Background: on each end of a pallet carrier a lamp's cable climbs the outer wall and enters the body higher up. This part protects it from knocks on the way.

Requirements (mm; x from the centreline, z from the floor):
- Wall: flat, with M6 threads behind it at (0, 150) and (0, 245).
- Lamp: its housing ends at z 132. The cable, 4 across, leaves it at x 18, 16 out from the wall, and runs straight up.
- Cable entry: a 12 hole in the wall at (18, 268). A split rubber sleeve for a 12 hole sits in this part and runs on through the wall, to keep the cable off the edges.
- A flat cover closes the front. It stands on spacers 20 long, on the same two screws.
- Room: 124 wide, 46 out from the wall, up to z 310.
- 200 a year, for dry halls.

A standard aluminium channel is already the shape that is needed: a back to screw to the wall and two flanges that take the knocks. I saw it from 63.5 x 25.4 x 3.2 mm section in 6063.

The depth follows from the cable and the cover. The cable lies 16 mm out, so its outer side is at 18 mm. The cover rests on back and spacer at 3.2 + 20 = 23.2 mm, which leaves 2.2 mm of flange for a thin cover to lie between. The inside is 57 mm wide, enough for the cable to pass the spacers.

The piece is 166 mm long, from z 134, just above the lamp, to z 300. Its back has two 6.6 mm screw holes and a 12 mm hole in line with the wall's. Four slots, 6.35 mm wide and 10 mm deep, cross both flanges near the lower end. It is tumbled and anodised.

The part in build123d (millimetres):

```python
"""Cable channel. x is the height above the floor and z points out from the wall; y is the brief's x reversed, to the left as one faces the wall."""

from collections import namedtuple
from functools import cache
from build123d import *

BODY_H = 300
CHANNEL_W, CHANNEL_D, CHANNEL_T, CHANNEL_Z = 63.5, 25.4, 3.175, 134
CHANNEL_SLOT, CHANNEL_SLOTS_Z = (6.35, 10), (143, 157, 171, 185)
LEAD_HOLE = 12
LAMP_CABLE = (18, 16)
DOWN = (0, 0, -1)
HANGING = (Align.CENTER, Align.CENTER, Align.MAX)
CLEAR = {3: 3.4, 4: 4.5, 5: 5.5, 6: 6.6, 8: 9, 10: 11, 12: 13.5}
Holes = namedtuple("Holes", "d spots along depth pitch blind sink ream", defaults=(0, False, 0, False))


def plain(d, spots, along, depth):
    return Holes(d, spots, along, depth)


def clear(m, spots, along, depth):
    return Holes(CLEAR[m], spots, along, depth)


def seats(holes, over=0):
    """Where the screws of these holes bear, so far above the mouths."""
    back = -Vector(holes.along)
    return [Plane(Vector(p) + back * over, z_dir=back).location for p in holes.spots]


def drill(*groups):
    """Holes in the part that is being built. Threads are plain, at the major diameter."""
    for holes in groups:
        with Locations(*seats(holes)):
            Cylinder(holes.d / 2, holes.depth, align=HANGING, mode=Mode.SUBTRACT)
            if holes.blind and holes.pitch:
                Cylinder((holes.d - holes.pitch) / 2, holes.depth + 3 * holes.pitch, align=HANGING, mode=Mode.SUBTRACT)
            elif holes.blind:
                with Locations((0, 0, -holes.depth)):
                    Cone(0, holes.d / 2, 0.3 * holes.d, align=HANGING, mode=Mode.SUBTRACT)
            if holes.sink:
                Cone(holes.d / 2, holes.sink / 2, (holes.sink - holes.d) / 2, align=HANGING, mode=Mode.SUBTRACT)


LAMP_CABLE_Z = 268
CHANNEL_BOLTS_Z = (150, 245)
CHANNEL_HOLES = {"screws": clear(6, [(z, 0, CHANNEL_T) for z in CHANNEL_BOLTS_Z], DOWN, CHANNEL_T),
                 "cable": plain(LEAD_HOLE, [(LAMP_CABLE_Z, -LAMP_CABLE[0], CHANNEL_T)], DOWN, CHANNEL_T)}


@cache
def make_cable_channel():
    with BuildPart() as channel:
        with BuildSketch(Plane.YZ.offset(CHANNEL_Z)):
            Rectangle(CHANNEL_W, CHANNEL_D, align=(Align.CENTER, Align.MIN))
            with Locations((0, CHANNEL_T)):
                Rectangle(CHANNEL_W - 2 * CHANNEL_T, CHANNEL_D, align=(Align.CENTER, Align.MIN), mode=Mode.SUBTRACT)
        extrude(amount=BODY_H - CHANNEL_Z)
        with Locations(*[(z, 0, CHANNEL_D) for z in CHANNEL_SLOTS_Z]):
            Box(CHANNEL_SLOT[0], CHANNEL_W, CHANNEL_SLOT[1], align=HANGING, mode=Mode.SUBTRACT)
        drill(*CHANNEL_HOLES.values())
    return channel.part


result = make_cable_channel()
```
